Under a lift-out paint canister lies a flat well floor with an access opening to the pump. This part closes the opening and carries the canister's two couplings.

Origin: the middle of the opening.
- Opening 156 × 100 mm, corners of 8 mm radius, with a soft gasket round it.
- Four M4 screws from above, at ±86 and ±35 mm.
- Two couplings at ±60 mm on the long axis. They float in rubber grommets made for a 28 mm hole; grommets and nuts below need 16 mm of radius.
- The canister stands on four feet, 20 mm across, at ±85 and ±72 mm. Its underside is 10 mm above the floor.
- Worst load: a full canister, 112 N, set down on one coupling.
- Rain and water-based paint collect here. 200 a year.

A flat plate does the job, so I laser-cut it from 2 mm 5052 and powder-coat it against paint and water. No tool is needed.

The outline is 186 × 116 mm. That covers the gasket by 15 mm at the short sides, where the screws are, and by 8 mm at the long sides. It also stays 4 mm clear of the canister's feet.

With 112 N on one coupling, I count only 32 mm of plate beside the hole, spanning 100 mm: 2800 N mm / 21.3 mm³ = 131 MPa, below the alloy's yield of about 190.

The screw holes are 5.5 mm, which gives 0.75 mm of play all round in placing the lid. The 28 mm holes keep grommets and nuts inside the opening, so the lid lifts out with its couplings in place.

The part in CadQuery (millimetres):

```python
"""Pump lid. Carries the jug's spigots; lifted, it lets a hand reach the pump, the valve and the hoses."""

import cadquery as cq

LOOSE = {3: 4.2, 4: 5.5, 5: 6.6}  # for screws into welded, folded or formed pieces
DECK_T = 2
OUTLET_X = 60
LID = (186, 116)
LID_SCREWS = (172, 70)
COUPLING_HOLE = 28

lid = (
    cq.Workplane("XY")
    .box(*LID, DECK_T, centered=(True, True, False))
    .edges("|Z")
    .fillet(6)
)
lid = (
    lid.cut(
        cq.Workplane("XY")
        .rarray(*LID_SCREWS, 2, 2)
        .circle(LOOSE[4] / 2)
        .extrude(DECK_T)
    )
    .cut(
        cq.Workplane("XY")
        .pushPoints([(OUTLET_X, 0), (-OUTLET_X, 0)])
        .circle(COUPLING_HOLE / 2)
        .extrude(DECK_T)
    )
)

result = lid
```
